- Foot and ballast of a floor-standing machine with an overhanging arm; 300 a year.
- Datum: the plate's centre.
- Four levelling feet with M16 × 2 studs and 98 mm pads, at ±170, ±170 mm. Each has a locknut below the plate; the studs need room to pass through.
- Four posts stand on top at ±96, ±96 mm, with M8 threads in their ends, screwed from below.
- Accessories bolt on with M6 at the middle of each side: four points, 35 mm apart along the side, in rows 160 and 210 mm from the centre.
- Tipping about the line through two feet: a pull of 23.6 N·m plus 9.8 N·m from the arm. The rest of the stand weighs at least 6.5 kg.
- Floor space 500 × 500 mm; whole machine under 30 kg, of which at least 9.4 kg is already spent.
- Factory floor; hands lift the machine by this edge.

The tipping moment sets the mass. The stand needs 33.4 / (9.81 × 0.17) = 20.0 kg, and 6.5 are there already, so the plate must bring about 13.5 kg. Steel does that cheaply and low down: 440 × 440 × 10 mm S235 weighs 14.6 kg and stays inside both the floor space and the mass limit.

Ten millimetres also gives the M16 studs five full threads, so the feet screw straight into the plate and need no welded nuts. The posts get plain 9 mm holes. Sixteen 6.6 mm holes take the accessories.

The outline is laser-cut with 80 mm corner radii, which take away the sharp corners at ankle height. The small holes are drilled and the foot threads tapped. Because people carry the machine by this plate, its rim has a 0.5 mm chamfer on both faces, as do the accessory holes. Powder coating follows, with the four foot threads plugged, since the coat would keep the studs out.

CAD program (CadQuery, mm):

```python
"""Base plate."""

import cadquery as cq

FOOT_STUD = 16
FOOT_PITCH = 340
BASE_W = 440
BASE_T = 10
BASE_R = 80
SPARE_D, SPARE_ROWS, SPARE_PITCH = 6.6, (160, 210), 35  # four groups of holes for accessories
POST_PITCH = 192
EDGE_BREAK = 0.5  # chamfer on both faces: round the plate and at the accessory holes
CLEAR = {2.5: 2.9, 3: 3.4, 4: 4.5, 5: 5.5, 6: 6.6, 8: 9}
LEAD_IN = 0.3  # chamfer of a bore


def square(pitch, other=None):
    return [(x * pitch / 2, y * (other or pitch) / 2) for x in (-1, 1) for y in (-1, 1)]


SPARE_HOLES = [p for row in SPARE_ROWS for p in square(2 * row, SPARE_PITCH) + square(SPARE_PITCH, 2 * row)]

plate = (
    cq.Workplane("XY")
    .box(BASE_W, BASE_W, BASE_T, centered=(True, True, False))
    .edges("|Z").fillet(BASE_R)
    .faces(">Z").workplane(origin=(0, 0, BASE_T))
    .pushPoints(SPARE_HOLES).hole(SPARE_D)
    .faces("|Z").edges().chamfer(EDGE_BREAK)
)

plate = (
    plate.faces(">Z").workplane(origin=(0, 0, BASE_T))
    .pushPoints(square(FOOT_PITCH)).cskHole(FOOT_STUD, FOOT_STUD + 2 * LEAD_IN, 90)
    .faces(">Z").workplane(origin=(0, 0, BASE_T))
    .pushPoints(square(POST_PITCH)).hole(CLEAR[8])
)

result = plate
```
